On a steel band 111.5 mm across and 26.5 mm wide, this part catches the wire bail of a toggle latch, which pulls along the band with about 80 N and is hooked and unhooked by hand. The bail is 1.6 mm wire with 17.9 mm clear between its sides and 13.1 mm of straight bar between its rounded corners; the bar's middle should lie 1.8 mm above the band, about 3 mm from the band's end. The part is spot-welded to the band and painted with it, and we need 1,000 a year.

Spot welding and a pull along the band suggest a flat foot that ends in a curl. It's one piece of 0.8 mm DC01, laser-cut and formed.

The foot is rolled to the band's radius and runs about 22 mm along it, 16 mm wide, so there's room for three spot welds and it still passes between the bail's sides. Towards the bar it narrows to a 12.5 mm tongue, because the bail is straight for only 13.1 mm. A wider curl would ride on the corners.

The tongue curls outward through 155° at 1 mm inside radius, which seats the 0.8 mm radius of the wire. A 3.5 mm lip guides the bar in. The pull bends the strip under the bar by 80 × 1.4 = 112 N mm, or 112 / 1.33 = 84 MPa, which soft steel carries.

CAD program (CadQuery, mm):

```python
"""Latch hook. z is the band's axis, with the band's middle at z = 0; the bail's bar lies at +x, and the band's end about 3 mm from it toward -y."""

from math import cos, degrees, radians, sin
import cadquery as cq

SHELL_RECESS = 108
SHELL_SLIP = 0.12
BAND_SEAT_D = SHELL_RECESS - SHELL_SLIP
BAND_T = 0.6
GASKET_T, GASKET_SQUEEZE = 2, 0.8  # a sponge strip under the band, and how far it is pressed; it is the latch's spring, about 80 N
BAND_R = BAND_SEAT_D / 2 + GASKET_T - GASKET_SQUEEZE + BAND_T
LATCH_T, LATCH_FLAT = 0.8, 0.8
HOOK_ARC = 22.5
HOOK_W = 16
HOOK_TONGUE = 12.5
HOOK_R = 1
HOOK_CURL = 155
HOOK_LIP = 3.5


def polar(radius, angle):
    return cq.Vector(radius * cos(radians(angle)), radius * sin(radians(angle)), 0)


def strip(start, heading, path, thickness, width):
    """A bent strip, from the middle of its first edge. path: lengths of flats, and bends as (angle to the left, inner radius)."""
    here, left, right = start, [], []
    for move in path:
        sides = (left, thickness / 2), (right, -thickness / 2)
        if isinstance(move, tuple):
            angle, radius = move
            reach = (radius + thickness / 2) * (1 if angle > 0 else -1)
            pivot = here + polar(reach, heading + 90)
            for edges, offset in sides:
                edges.append([pivot + polar(offset - reach, heading + 90 + angle * share) for share in (0, 0.5, 1)])
            heading += angle
            here = pivot - polar(reach, heading + 90)
        else:
            end = here + polar(move, heading)
            for edges, offset in sides:
                side = polar(offset, heading + 90)
                edges.append([here + side, end + side])
            here = end

    far_end = [left[-1][-1], right[-1][-1]]
    back = [edge[::-1] for edge in reversed(right)]
    outline = cq.Workplane("XY", origin=(0, 0, -width / 2)).moveTo(left[0][0].x, left[0][0].y)
    for _, *points in left + [far_end] + back:
        if len(points) == 2:
            outline = outline.threePointArc(*points)
        else:
            outline = outline.lineTo(points[0].x, points[0].y)
    return outline.close().extrude(width)


def foot_start(arc):
    """Where a foot that lies on the band begins, and its heading."""
    return polar(BAND_R + LATCH_T / 2, arc) + polar(LATCH_FLAT, arc + 90), arc - 90


BAR_R = BAND_R + LATCH_T + HOOK_R  # to the bail's bar
HOOK_PATH = [LATCH_FLAT, (degrees(LATCH_FLAT / BAR_R) - HOOK_ARC, BAND_R), LATCH_FLAT, (HOOK_CURL, HOOK_R), HOOK_LIP]
HOOK_SHOULDER = 2  # from the bail's bar to where the plate widens
HOOK_PLATE = [LATCH_FLAT, (degrees(HOOK_SHOULDER / BAR_R) - HOOK_ARC, BAND_R)]

tongue = strip(*foot_start(HOOK_ARC), HOOK_PATH, LATCH_T, HOOK_TONGUE)
plate = strip(*foot_start(HOOK_ARC), HOOK_PLATE, LATCH_T, HOOK_W)

result = tongue.union(plate)
```
